Design the floor and sides of a battery case. Datum: x from the centre, y from the front of the grilles, z from the underside.

- It fills y 30 to 660, with both ends open.
- Lid: inside faces 430.6 apart, underside at z 128.8, inside corner radius 1.2. M3 screws each side at y 60, 345, 630, z 122.
- Rear panel: has its own M3 threads, at y 651, z 25 and 100 each side, and through the floor at x 10.
- Rack ears: M5 at y 53 and 67, z 40 and 90, each side.
- Two steel bays, 205.4 wide, stand side by side on the floor.
- Charger board: four 7.1 mm standoffs at x 20 and 158, y 600 and 640.
- Four M5 earth studs at y 602, x −130 to −55, 25 apart.

It carries two 31 kg packs, with up to 35 kg standing on the lid. Indoor use; 2,000 a year.

A floor and two sides with open ends make a U, so the part is one blank with two bends. I use 1.21 mm galvanised steel, punched and bent. It is powder coated after the bays are welded in, and they stiffen the floor under the packs.

The sides are 430.6 over their outer faces, so the lid's skirts spring over them with no play. They stop at z 127.6, 1.2 below the lid, to clear the radius inside its corners.

For the lid screws I draw collars 1.2 high from the sheet. Sheet and collar give 2.4 mm of M3 thread, nearly five turns, without loose nuts. The M5 ear screws need more, so those holes are 6.4 for clinch nuts. The rear panel has its own threads, and here gets plain 3.4 clearance holes. Standoffs and earth studs press into round holes of 7.1 and 5.

The model, in CadQuery:

```python
"""Battery base."""

import cadquery as cq

W = 433
H = 130
D = 660
BEZEL = 30
T = 1.21
R = 1.2
OUT = W / 2 - T
TOP = H - T
CLEAR, COLLAR = {3: 3.4, 4: 4.5}, 1.2  # clearance holes by thread, and the height of a tapped M3 collar
CLINCH = {3: (4.2, 6.3, 1.5), 4: (5.4, 7.9, 2), 5: (6.4, 8.7, 2)}  # self-clinching nuts: hole, body and height
LID_SCREW_Z = 122
LID_SCREW_Y = (60, 345, 630)
SIDE_SCREW_Z, PANEL_SCREW_Y = (25, 100), D - 9
EAR_Y, EAR_Z = (53, 67), (40, 90)  # M5 nuts for the kit's EIA-310 ears, 482.6 over all
BATTERY_EARTHS = [(-130 + 25 * i, 602) for i in range(4)]
CHARGER_HOLES = (69, 20)
CHARGER_AT = (89, 620)

lid_screws = [(y, LID_SCREW_Z) for y in LID_SCREW_Y]
ear_screws = [(y, z) for y in EAR_Y for z in EAR_Z]
side_screws = [(PANEL_SCREW_Y, z) for z in SIDE_SCREW_Z]
rear_floor_screw = [(10, PANEL_SCREW_Y)]
charger_posts = [
    (CHARGER_AT[0] + i * CHARGER_HOLES[0], CHARGER_AT[1] + j * CHARGER_HOLES[1])
    for i in (-1, 1)
    for j in (-1, 1)
]


def trough(width, bottom, r):
    """Block as long as the base, with its two long bottom edges rounded."""
    return (
        cq.Workplane("XY", origin=(0, BEZEL, bottom))
        .box(width, D - BEZEL, TOP - R - bottom, centered=(True, False, False))
        .edges("|Y and <Z")
        .fillet(r)
    )


def side_holes(points, d):
    """Drills through both side walls, at (y, z) points."""
    return cq.Workplane("YZ").pushPoints(points).circle(d / 2).extrude(W / 2, both=True)


def floor_holes(points, d):
    """Drills through the floor, at (x, y) points."""
    return cq.Workplane("XY").pushPoints(points).circle(d / 2).extrude(3 * T, both=True)


# Sheet bent into a U
base = trough(2 * OUT, 0, R + T).cut(trough(2 * (OUT - T), T, R))

# Collars tapped M3, inside the side walls
for s in (-1, 1):
    base = base.union(
        cq.Workplane("YZ", origin=(s * (OUT - T), 0, 0))
        .pushPoints(lid_screws)
        .circle((3 + T) / 2)
        .extrude(-s * COLLAR)
    )

base = (
    base.cut(side_holes(lid_screws, 3))
    .cut(side_holes(ear_screws, CLINCH[5][0]))
    .cut(side_holes(side_screws, CLEAR[3]))
    .cut(floor_holes(rear_floor_screw, CLEAR[3]))
    .cut(floor_holes(charger_posts, 7.1))
    .cut(floor_holes(BATTERY_EARTHS, 5))
)

result = base
```
